An underwater drone needs buoyancy in its nose, in the flooded space round its camera tube. Distances run forward from the pressure hull's front face, on the tube's axis. The tube is 42 mm across; its fixing screws reach 7 mm, and at 66 mm it carries a 52 x 25 mm frame that the float must pass over when it is fitted from ahead. Cable plugs stand beside the tube, no nearer the centre plane than 18 mm, and their leads need the space out to 31 mm. The body's mouth is 36.6 mm high above the axis and 38 mm below, falling to 32 mm above and 33.2 mm below at 46 mm out. Just inside it, bosses for the nose cover's screws stand 31 mm out and reach forward to 31.7 mm. The cover closes over the float from ahead: its inside falls to 24.5 mm above the axis at 61 mm, and its laser cups come within 46.1 mm of the centre plane there. Two tabs of the nose cover, up to 9 x 3 mm, run lengthwise 31 mm out and 1.2 mm below the axis. Water enters ahead through slots spread over 45 mm below the tube. The float works at 150 m, 1.5 MPa. Yearly need: 1,000.

Every cubic centimetre counts, so this is closed-cell foam of 0.24 g/cm³, which lifts 1.025 - 0.24 = 0.785 g per cm³ in the sea. It is foamed to shape in a closed mould and painted to seal its skin.

The float straddles the tube: a bridge above and a leg on each side, out to 46 mm. That is only 0.1 mm short of the laser cups, and the float can shift 0.2 mm on the tube, so a cup can rub through the paint as the cover closes. The legs must end at 45.5 mm, which leaves 0.6 mm. A 42.4 mm bore fits the tube, and a 53 x 26 mm passage right through lets the float slide over the camera frame. Top and bottom are arched to pass the body's mouth with about 0.6 mm to spare.

The main block starts at 31.7 mm, ahead of the leads and against the screw bosses, and ends at 61 mm. Its front follows the inside of the cover, 0.6 mm clear of it. A tongue 33 mm wide runs back between the plugs to 8 mm, just clear of the screw heads, and uses room that would otherwise be lost. Below the tube a gap 46 mm wide stays open to the water slots. Two slots of 10 x 4.4 mm pass the cover's tabs.

The part in CadQuery (millimetres):

```python
"""Bow float. Round the camera tube. It slides on over the bezel, the camera's frame, once the bow's leads are plugged in, and the cover's tabs pass through it.

y runs forward, with the pressure hull's front face at y = 112. x and z count from the tube's axis, which lies level with the seam between the body's two shells.
"""

import math
import cadquery as cq

WALL = 2.4
STERN_Y, WAIST_Y, BOW_Y = -181.5, 10, 191
BODY_HALF, BODY_HIGH = 98, 59.5
SECTION_N, STERN_N, BOW_N = 2.2, 2.05, 2.7  # how full the body is across and in plan: 2 is an ellipse
BACK_N, BELLY_N = (1.85, 2.1), (2.05, 2.2)  # and from the side, aft and forward
RIDGE_W, SEAM_LEAN = 8, 2
SHOULDER = [
    (-182, 0, 0.64, 0, 0.54, 0.70, 0, 0.54, 0),
    (-160, 0, 0.64, 0, 0.54, 0.70, 0, 0.54, 0),
    (-146, 0, 0.64, 0, 0.54, 0.70, 0, 0.54, 3),
    (-130, 0, 0.64, 0, 0.54, 0.70, 0, 0.54, 7),
    (-112, 0, 0.64, 0, 0.54, 0.70, 0, 0.54, 4),
    (-92, 0, 0.64, 0, 0.54, 0.70, 0, 0.54, 0),
    (-74, 0, 0.64, 0, 0.54, 0.70, 0, 0.54, 0),
    (-58, 4, 0.64, 0, 0.48, 0.70, 0, 0.50, 4),
    (-40, 8, 0.64, 0, 0.46, 0.70, 0, 0.46, 5),
    (-20, 9, 0.64, 0, 0.46, 0.70, 0, 0.46, 4),
    (-4, 10, 0.65, 0, 0.42, 0.72, 0, 0.44, 0),
    (12, 18, 0.67, 3, 0.40, 0.76, 6, 0.44, 0),
    (28, 29, 0.69, 14, 0.44, 0.79, 18, 0.52, 0),
    (46, 35, 0.70, 22, 0.48, 0.80, 26, 0.56, 0),
    (70, 38, 0.70, 24, 0.52, 0.80, 28, 0.58, 0),
    (100, 39, 0.72, 26, 0.60, 0.82, 29, 0.50, 0),
    (120, 36, 0.73, 30, 0.72, 0.85, 30, 0.42, 0),
    (137, 30, 0.745, 31, 0.78, 0.87, 28, 0.38, 0),
    (150, 24, 0.76, 30, 0.78, 0.87, 23, 0.38, 0),
    (161, 17, 0.78, 26, 0.72, 0.85, 15, 0.42, 0),
    (172, 7, 0.80, 14, 0.62, 0.82, 6, 0.50, 0),
    (181, 0, 0.80, 0, 0.54, 0.80, 0, 0.54, 0),
    (192, 0, 0.80, 0, 0.54, 0.80, 0, 0.54, 0),
]
RIDGE = [(-182, 0.3, 0), (-112, 0.3, 0), (-85, 0.33, 1.4), (-45, 0.37, 2), (20, 0.41, 2.1), (80, 0.42, 2), (115, 0.42, 1.5), (142, 0.42, 0), (192, 0.42, 0)]  # y, place, height
STATIONS = 56
BOW_SCREWS = [(31, 139), (115, 106)]  # these also pass through the bow cover's tabs
TAB = 2.4
FLOAT_GAP = 0.6
THROUGH = 70
BOW_FLOAT_Y, BOW_FLOAT_HALF, BOW_TONGUE = (143.7, 173), 46, (16.5, 120)  # its tongue lies on the camera tube, between the plugs: half width, tip
BOW_FLOAT_ARCS, BOW_FLOAT_GATE = ((36, 31.5), (-37.4, -32.7)), 23  # it passes the shells' mouth: middle and ends of its top and bottom; half the opening toward the bow's slots
BEZEL_W = 52
BEZEL_H = 25
SNOUT_OD = 42


def sin(degrees):
    return math.sin(math.radians(degrees))


def cos(degrees):
    return math.cos(math.radians(degrees))


def tan(degrees):
    return math.tan(math.radians(degrees))


def between(rows, y):
    """The sizes of a table at y, on curves that pass through its rows and never overshoot them."""
    k = min(max(sum(r[0] <= y for r in rows) - 1, 0), len(rows) - 2)
    h = rows[k + 1][0] - rows[k][0]
    t = (y - rows[k][0]) / h

    def slope(j, i):
        p, q = ((rows[n + 1][i] - rows[n][i]) / (rows[n + 1][0] - rows[n][0]) for n in (max(j - 1, 0), min(j, len(rows) - 2)))
        return 2 * p * q / (p + q) if p * q > 0 else 0

    return [(1 + 2 * t) * (1 - t) ** 2 * rows[k][i] + t * (1 - t) ** 2 * h * slope(k, i) + t * t * (3 - 2 * t) * rows[k + 1][i] + t * t * (t - 1) * h * slope(k + 1, i) for i in range(1, len(rows[0]))]


def skin_point(y, side, strip, t):
    """The skin at y, above (side 1) or below the seam, t of the way across a strip: 0 crown, 2 flank, 3 shoulder."""
    u = (y - WAIST_Y) / ((BOW_Y if y > WAIST_Y else STERN_Y) - WAIST_Y)
    n, m = (STERN_N, BOW_N)[y > WAIST_Y], (BACK_N if side > 0 else BELLY_N)[y > WAIST_Y]
    a, b = BODY_HALF * (1 - u**n) ** (1 / n), BODY_HIGH * (1 - u**m) ** (1 / m)
    extra, *shape, swell = between(SHOULDER, y)
    crease, kink, full = shape[:3] if side > 0 else shape[3:]
    place, _ = between(RIDGE, y)
    edges = [0, place - RIDGE_W / 2 / BODY_HALF, place + RIDGE_W / 2 / BODY_HALF, crease]
    crown = lambda f: b * (1 - abs(f) ** SECTION_N) ** (1 / SECTION_N)
    if strip < 3:
        f = edges[strip] + (edges[strip + 1] - edges[strip]) * t
        return cq.Vector(a * f, y, side * crown(f))
    fall = math.degrees(math.atan((crown(crease - 0.001) - crown(crease + 0.001)) / (0.002 * a))) - kink
    start, end = cq.Vector(a * crease, 0, crown(crease)), cq.Vector(a + extra, 0, 0)
    high = start.z - (end.x - start.x) * tan(fall)
    corner = cq.Vector(end.x - high * tan(SEAM_LEAN), 0, high + high * tan(SEAM_LEAN) * tan(fall))
    p = start * (1 - t) ** 3 + (start + (corner - start) * full) * (3 * t * (1 - t) ** 2) + (end + (corner - end) * full) * (3 * t * t * (1 - t)) + end * t**3
    rise = (side > 0) * swell * sin(180 * t) ** 2
    return cq.Vector(p.x + rise * cos(35), y, side * (p.z + rise * sin(35)))


def skin_normal(y, side, strip, t):
    """Outward."""
    across = skin_point(y, side, strip, t + 0.01) - skin_point(y, side, strip, t - 0.01)
    along = skin_point(y + 0.05, side, strip, t) - skin_point(y - 0.05, side, strip, t)
    return across.cross(along).normalized() * side


def inner_point(y, side, strip, t, wall):
    """The same, a wall further in, and still at y."""
    outer = y
    for _ in range(4):
        normal = skin_normal(outer, side, strip, t)
        if (strip, t) in ((2, 1), (3, 0)):
            normal = (skin_normal(outer, side, 2, 1) + skin_normal(outer, side, 3, 0)).normalized()
        outer = y + wall * normal.y
    p = skin_point(outer, side, strip, t) - normal * wall
    return cq.Vector(p.x, y, p.z)


def skin_edges(y, side, wall):
    """Half of a section, from port to starboard. The room inside doesn't follow the ridges."""
    steps = {0: 3, 2: 3, 3: 8}
    crown, flank, shoulder = [[inner_point(y, side, k, j / n, wall) for j in range(n + 1)] for k, n in steps.items()]
    shoulder[-1] = cq.Vector(inner_point(y, 1, 3, 1, wall).x, y, 0)
    top = [crown[0], crown[2], flank[0], flank[2], flank[3]]
    flip = lambda points: [cq.Vector(-p.x, p.y, p.z) for p in points[::-1]]
    runs = [flip(shoulder), flip(top[1:]) + top, shoulder]
    return [cq.Edge.makeSpline(r, parameters=[float(k) for k in range(len(r))]) for r in runs]


def stations(y0, y1, count):
    """Places for sections, closer where the ends round off."""
    middle, half = (BOW_Y + STERN_Y) / 2, (BOW_Y - STERN_Y) / 2
    a, b = (math.asin((y - middle) / half * 0.995) for y in (y0, y1))
    return [middle + half / 0.995 * math.sin(a + (b - a) * k / (count - 1)) for k in range(count)]


def bow_body(wall):
    """The whole section, from behind the bow cover's edge to the nose."""
    return cq.Solid.makeLoft([cq.Wire.assembleEdges(skin_edges(y, 1, wall) + skin_edges(y, -1, wall)) for y in stations(96 + wall / 2, BOW_Y - 0.5 - wall * 1.3, STATIONS // 2)])


def mirrored(half):
    return half + [(-x, y) for x, y in half[::-1]]


(back, front), (half, tip), w = BOW_FLOAT_Y, BOW_TONGUE, BOW_FLOAT_HALF
(crown, shoulder), (keel, bilge) = BOW_FLOAT_ARCS
screw_x, screw_y = BOW_SCREWS[0]

plan = (
    cq.Workplane("XY")
    .polyline(mirrored([(half, tip), (half, back), (w, back), (w, front)]))
    .close()
    .extrude(THROUGH, both=True)
)
snout = (
    cq.Workplane("XZ", origin=(0, tip - 1, 0))
    .circle((SNOUT_OD + 0.4) / 2)
    .extrude(-(front - tip + 2))
)
gate = cq.Workplane("XY", origin=(0, tip - 1, -THROUGH)).box(
    2 * BOW_FLOAT_GATE, front - tip + 2, THROUGH, centered=(True, False, False)
)
bezel = cq.Workplane("XY", origin=(0, back, 0)).box(BEZEL_W + 1, 100, BEZEL_H + 1)
tabs = (
    cq.Workplane("XY", origin=(0, 0, -TAB / 2))
    .pushPoints([(screw_x, screw_y), (-screw_x, screw_y)])
    .box(10, 100, 4.4)
)

foam = (
    cq.Workplane("XZ", origin=(0, tip, 0))
    .moveTo(w, shoulder)
    .threePointArc((0, crown), (-w, shoulder))
    .lineTo(-w, bilge)
    .threePointArc((0, keel), (w, bilge))
    .close()
    .extrude(-(front - tip))
    .intersect(cq.Workplane(obj=bow_body(WALL + FLOAT_GAP)))
    .intersect(plan)
    .cut(snout)
    .cut(gate)
    .cut(bezel)
    .cut(tabs)
)

result = foam
```
